This lid closes the battery and electronics bay on the back of a small survey aircraft, and 30 are needed a year. It sits on a flat seat 345 mm long; measure x forward from the seat's rear end. The opening runs from x 22 to 336 and is up to 87 mm wide. Round it lies a foam gasket, 3 × 3 mm, bonded to the seat and to be squeezed by 30 %, which pushes back with roughly 25 N in all. The body offers an M3 thread at x 14, a slot at x 345 (15 mm wide, 3.3 to 5.5 mm above the seat), and a lug on each side at x 180 to 188, 2.5 mm thick, its top level with the seat, and starting 38.5 mm from the centre line. Battery leads rise 15 mm above the seat near x 53. Crews open it in gloves at −30 °C, and warm air must leave at the rear without letting snow fall in.

One screw is all I want a gloved hand to handle, so the lid slides forward about 5 mm into place and is screwed only at the rear. A 14 mm wide tongue enters the front slot. Screw and tongue alone would leave over 300 mm of thin lid for the gasket to bow, so two hooks reach under the side lugs at mid-length, and a 1 mm ramp on each toe draws the lid down as it slides.

At 30 a year a mould doesn't pay for such a shape. I print it in PA12 with a 0.9 mm skin, domed over the leads. The gasket lies in a groove whose roof is 2.1 mm above the seat, and a foot round the screw stops the lid there, so tightening can't crush the foam. Four vents, 11 × 4 mm, open in the upright rear face, where falling snow doesn't enter.

The slide must not scrape the gasket's front run. The foam ends at x 339.3; a rim that hung 1.1 mm below the groove's roof from x 339.7, or a front foot on the seat, would cross it in the 4.5 mm that free the tongue. So there is no front foot, as the slot alone holds the tongue's height to 0.2 mm, and from x 225 forward the rim's underside is level with the groove's roof, 2.1 mm above the seat; behind that it lies at 1 mm. The rise starts so far back because the opening narrows forward of x 235: there the sides of a low rim would close on the foam by 0.5 to 1 mm as the lid slides back, and they have only 0.4 mm of room.

The model, in CadQuery:

```python
"""Hatch, in the aircraft's axes: x forward, y left, z up. The seat's rear end lies at (15, 0, 189), and the seat falls by 2 degrees toward the front."""

import math
import cadquery as cq

FAR = 60  # a cut or a rib that runs right through
CANOPY_ROWS = [
    (15, 49, 92, 205, 145, 2.3, 3.2), (70, 56.5, 87, 211, 145, 2.3, 3.2),
    (150, 60, 86, 213, 145, 2.3, 3.2), (256, 58, 89, 210, 145, 2.3, 3),
    (346, 46, 100, 192, 145, 2.3, 2.6), (411, 27, 116, 172, 144, 2.1, 2.2), (435, 17, 125, 161, 143, 2, 2),
    (450, 9, 133, 151, 142, 2, 2), (458, 3.5, 138.5, 145.5, 142, 2, 2)]
SKIN = 0.9
DECK, DECK_FALL = cq.Vector(15, 0, 189), 2  # the hatch's seat; its x runs from the hatch's rear to its front
DECK_LENGTH = 345
HATCH_REAR, HATCH_GAP, HATCH_SCREW, HATCH_SEAT = 7, 1, 14, 3
OPENING = [(22, 32), (70, 41), (140, 43.5), (235, 42), (300, 35), (336, 27)]  # x on the deck, half width
GASKET_W = 3
GASKET_SEAT = 2.1
RIM_RISE = 225  # from here forward the rim's underside is level with the groove's roof, so that it slides clear of the gasket
TONGUE_W = 14
TONGUE_Z = 3.5
TONGUE_T = 2
TONGUE_L = 4.5
HOOK_X = 180
HOOK_Y = (38.5, 42)
HOOK_T = 2.5
HOOK_LAP = 3.5
VENT_PITCH, VENT_W, VENT_H, VENT_Z = 14, 11, 4, 9.5  # cooling air leaves by the hatch's rear face
CLEAR_M3 = 3.4


def sin(degrees):
    return math.sin(math.radians(degrees))


def cos(degrees):
    return math.cos(math.radians(degrees))


def block(xs, ys, zs):
    """A box on the deck between two x, two y and two z."""
    return cq.Workplane(origin=(xs[0], ys[0], zs[0])).box(xs[1] - xs[0], ys[1] - ys[0], zs[1] - zs[0], centered=False)


def pin(d, z0, z1):
    """A cylinder on the screw's axis."""
    return cq.Workplane(origin=(HATCH_SCREW, 0, z0)).circle(d / 2).extrude(z1 - z0)


def steps(first, last, count):
    return [first + (last - first) * k / (count - 1) for k in range(count)]


def span(marks, s):
    """The index of the last of the rising marks that s has reached."""
    return sum(mark <= s for mark in marks) - 1


def blend(rows, s):
    """The row at s, on curves that pass through the given rows and never overshoot them."""
    rates = [[(v - u) / (b[0] - a[0]) for u, v in zip(a, b)] for a, b in zip(rows, rows[1:])]
    slopes = [rates[0], *([2 * p * q / (p + q) if p * q > 0 else 0 for p, q in zip(a, b)] for a, b in zip(rates, rates[1:])), rates[-1]]
    k = min(max(span([r[0] for r in rows], s), 0), len(rows) - 2)
    h = rows[k + 1][0] - rows[k][0]
    t = (s - rows[k][0]) / h
    return [(1 + 2 * t) * (1 - t) ** 2 * a + t * (1 - t) ** 2 * h * p + t * t * (3 - 2 * t) * b + t * t * (t - 1) * h * q for a, b, p, q in zip(rows[k], rows[k + 1], slopes[k], slopes[k + 1])]


def body_section(x, inset=0):
    """The body's outline across x, or the outline that lies inset inside its surface."""
    row, ahead = blend(CANOPY_ROWS, x), blend(CANOPY_ROWS, x + 0.1)
    half, low, high = (row[i] + sign * inset * math.hypot(1, (ahead[i] - row[i]) * 10) for i, sign in ((1, -1), (2, 1), (3, -1)))
    mid, edges = row[4], []
    for rise, n in ((high - mid, row[5]), (low - mid, row[6])):
        fine = [cq.Vector(x, half * math.copysign(abs(cos(a)) ** (2 / n), cos(a)), mid + rise * (sin(a) ** (2 / n) if 0 < a < 180 else 0)) for a in steps(0, 180, 361)]
        run = [0]
        for a, b in zip(fine, fine[1:]):
            run.append(run[-1] + (b - a).Length)
        marks = [(span(run, s), s) for s in steps(0, run[-1], 13)[1:-1]]
        points = [fine[0], *(fine[i] + (fine[i + 1] - fine[i]) * ((s - run[i]) / (run[i + 1] - run[i])) for i, s in marks), fine[-1]]
        upright = math.copysign(run[-1] / 12, rise)
        edges.append(cq.Edge.makeSpline(points, tangents=[cq.Vector(0, 0, upright), cq.Vector(0, 0, -upright)], parameters=list(range(13)), scale=False))
    return cq.Wire.assembleEdges(edges)


def hull(inset=0):
    """The canopy's body, in the deck's frame."""
    stations = steps(CANOPY_ROWS[0][0], DECK.x + DECK_LENGTH + 6, 14)
    body = cq.Solid.makeLoft([body_section(x, inset) for x in stations])
    return cq.Workplane(obj=body).translate(DECK * -1).rotate((0, 0, 0), (0, 1, 0), -DECK_FALL)


def opening(z0, z1, grown=0):
    """The hatch opening on the deck."""
    last = len(OPENING) - 1
    half = [(x + grown * ((k == last) - (k == 0)), y + grown, 8 + grown if k in (0, last) else 100 + grown) for k, (x, y) in enumerate(OPENING)]
    corners = [(x, -y, r) for x, y, r in half] + half[::-1]
    arcs = []  # where each corner's arc starts and ends
    for before, corner, after in zip(corners[-1:] + corners[:-1], corners, corners[1:] + corners[:1]):
        p = cq.Vector(*corner[:2])
        a, b = (p - cq.Vector(*before[:2])).normalized(), (cq.Vector(*after[:2]) - p).normalized()
        reach = corner[2] * math.tan(a.getAngle(b) / 2)
        arcs.append((p - a * reach, p + b * reach))
    profile = cq.Workplane(origin=(0, 0, z0)).moveTo(arcs[-1][1].x, arcs[-1][1].y)
    for start, end in arcs:
        profile = profile.lineTo(start.x, start.y).tangentArcPoint((end.x, end.y), relative=False)
    return profile.close().extrude(z1 - z0)


wide = (-FAR - 10, FAR + 10)

post, toe = HOOK_X - 1, HOOK_X + HOOK_LAP
hook = block((post - HOOK_T, post), (HOOK_Y[0], FAR), (GASKET_SEAT + 0.2, FAR)).intersect(hull(SKIN / 2))
# the toe's ramp draws the hatch down as it slides forward
hook = hook.union(
    cq.Workplane("XZ", origin=(0, HOOK_Y[1], 0))
    .polyline([(post - HOOK_T, -2 * HOOK_T - 0.5), (toe, -2 * HOOK_T - 0.5), (toe, -HOOK_T - 1), (HOOK_X + 1, -HOOK_T), (post, -HOOK_T), (post, 4), (post - HOOK_T, 4)])
    .close()
    .extrude(HOOK_Y[1] - HOOK_Y[0])
)

cavity = (
    hull(SKIN)
    .intersect(block((HATCH_REAR + 1.2, DECK_LENGTH - 1.9), wide, (GASKET_SEAT + 1.3, FAR)))
    .cut(pin(9, 0, FAR))
)
tongue = (
    cq.Workplane("XZ", origin=(DECK_LENGTH, 0, TONGUE_Z))
    .polyline([(-1, 0), (TONGUE_L - 1, 0), (TONGUE_L, 0.3), (TONGUE_L, TONGUE_T - 0.8), (TONGUE_L - 2, TONGUE_T), (-1, TONGUE_T)])
    .close()
    .extrude(TONGUE_W / 2, both=True)
)
vents = (
    cq.Workplane("YZ", origin=(HATCH_REAR - 1, 0, VENT_Z - VENT_H / 2))
    .rarray(VENT_PITCH, 1, 4, 1)
    .rect(VENT_W, VENT_H)
    .extrude(2.6)
    .edges("|X")
    .fillet(1.5)
)

hatch = (
    hull()
    .intersect(block((HATCH_REAR, DECK_LENGTH - 0.4), wide, (HATCH_GAP, FAR)))
    .cut(cavity)
    .union(tongue)
    .union(pin(7.5, 0, HATCH_GAP + 0.5))  # this foot sets the gasket's squeeze
    .cut(opening(0, GASKET_SEAT + 1.7))
    .cut(opening(-1, GASKET_SEAT, GASKET_W + 0.7))
    .cut(block((RIM_RISE, DECK_LENGTH), wide, (-1, GASKET_SEAT)))
    .cut(pin(CLEAR_M3, -1, 5))
    .cut(pin(6.5, HATCH_SEAT, FAR))
    .cut(vents)
    .union(hook)
    .union(hook.mirror("XZ"))
)

result = hatch.rotate((0, 0, 0), (0, 1, 0), DECK_FALL).translate(DECK)
```
